- The upper half of a lamp's oil font. It seals the oil in and carries burner, filler and hanging plate.
- Datum: the wick's centre on the font's upper face.
- Lower half: a cup of 65.5 x 61 mm with 15 mm corners. Its outward flange is 68.1 x 63.6 mm and 0.4 mm thick, its upper face 11 mm below the datum.
- Hanging plate, soldered on: 42.6 mm wide, from 12.4 mm behind to 15.6 mm ahead.
- Burner, soldered on: its wick tube, 13.8 x 2.8 mm, passes through and must stop the burner from turning. Its 1 mm vent, 5 mm ahead, must open into the font.
- Filler collar, soldered in: 12 mm body, 13 mm flange, centred 13 mm to the right and 13.5 mm behind.
- The filled font weighs under 200 g and hangs from this piece.
- Colza oil inside, rain and a warm burner outside.
- 50,000 a year.

Oil must not creep out and three fittings are soldered on, so this is one drawn cup without side seams, in 0.4 mm soft steel. Tin makes it solder readily. The outside is japanned, but the flat top is kept free for the joints.

The upper edge is rounded to 9 mm. That eases the draw and still leaves a flat of 47.5 x 43 mm, enough for the hanging plate and the collar's flange.

The rim steps outward and is curled round the lower cup's flange, then soldered. The curl holds the halves together, so the solder has only to seal.

The wick tube's slot is 13.9 x 2.9 mm. With 0.1 mm of play it stops the burner from turning. The hole under the vent is 3 mm, not 1 mm, so that it stays open if the burner sits slightly off. The collar's hole is 12.1 mm.

The part in FreeCAD (millimetres):

```python
"""Font top."""

from math import cos, radians, sin

import FreeCAD as App
import Part
from FreeCAD import Vector

T = 0.4
DRAW_R = 1.0
PLAY = 0.1
FONT_W = 65.5
FONT_D = 61
FONT_H = 25
FONT_CORNER = 15
TOP_ROUND = 9
SEAM_Z, SEAM_FLAT, SEAM_R = 14, 0.5, 0.9
FILLER_X = 13
FILLER_Y = -13.5
COLLAR_D = 12
VENT_Y, DRAIN_D = 5, 3  # the vent opens through the font's roof, above the oil
WICK_T = 2
TUBE_W = 13
TUBE_R = 0.8
TUBE_SEAT = TUBE_W + 2 * T + PLAY, WICK_T + 2 * T + PLAY, TUBE_R + (T + PLAY) / 2


def polar(center, length, angle):
    return center[0] + length * cos(radians(angle)), center[1] + length * sin(radians(angle))


def closed_wire(*steps):
    """Each step is [end] for a line or [midpoint, end] for an arc; the last one ends at the start."""
    edges = []
    start = Vector(*steps[-1][-1])
    for step in steps:
        points = [start] + [Vector(*point) for point in step]
        curve = Part.LineSegment(*points) if len(points) == 2 else Part.Arc(*points)
        edges.append(curve.toShape())
        start = points[-1]
    return Part.Wire(edges)


def font_cup(height, rounding):
    """The floor, and the wall with its curled rim swept around it."""
    x, y = FONT_W / 2 - rounding, FONT_D / 2 - rounding
    r = FONT_CORNER - rounding
    outline = closed_wire(
        [(x, y - r)],
        [polar((x - r, y - r), r, 45), (x - r, y)],
        [(r - x, y)],
        [polar((r - x, y - r), r, 135), (-x, y - r)],
        [(-x, r - y)],
        [polar((r - x, r - y), r, 225), (r - x, -y)],
        [(x - r, -y)],
        [polar((x - r, r - y), r, -45), (x, r - y)],
    )
    floor = Part.Face(outline).extrude(Vector(0, 0, T))

    wall_x = FONT_W / 2
    bend_x, bend_z = wall_x - T / 2 + DRAW_R, height - DRAW_R - T / 2
    bend = bend_x, bend_z
    curl = bend_x + SEAM_FLAT, height - T / 2 + SEAM_R
    profile = closed_wire(
        [(wall_x, bend_z)],
        [polar(bend, DRAW_R - T / 2, 135), (bend_x, height - T)],
        [(curl[0], height - T)],
        [polar(curl, SEAM_R + T / 2, 45), (curl[0] - SEAM_R - T / 2, curl[1])],
        [(curl[0] - SEAM_R + T / 2, curl[1])],
        [polar(curl, SEAM_R - T / 2, 45), (curl[0], height)],
        [(bend_x, height)],
        [polar(bend, DRAW_R + T / 2, 135), (wall_x - T, bend_z)],
        [(wall_x - T, rounding)],
        [polar((x, rounding), rounding - T, -45), (x, T)],
        [(x, 0)],
        [polar((x, rounding), rounding, -45), (wall_x, rounding)],
    )
    profile.Placement = App.Placement(Vector(0, r - y, 0), App.Rotation(Vector(1, 0, 0), 90))
    wall = outline.makePipeShell([profile], True, False, 1)
    return floor.fuse(wall)


def font_holes():
    """Seen from below, as the top is drawn upside down."""
    width, depth, corner = TUBE_SEAT
    seat = Part.makeBox(width, depth, T, Vector(-width / 2, -depth / 2, 0))
    seat = seat.makeFillet(corner, [edge for edge in seat.Edges if edge.BoundBox.ZLength > T / 2])
    drain = Part.makeCylinder(DRAIN_D / 2, T, Vector(0, VENT_Y, 0))
    filler = Part.makeCylinder((COLLAR_D + PLAY) / 2, T, Vector(-FILLER_X, FILLER_Y, 0))
    return seat.multiFuse([drain, filler])


result = font_cup(FONT_H - SEAM_Z, TOP_ROUND).cut(font_holes()).removeSplitter()
Part.show(result)
```
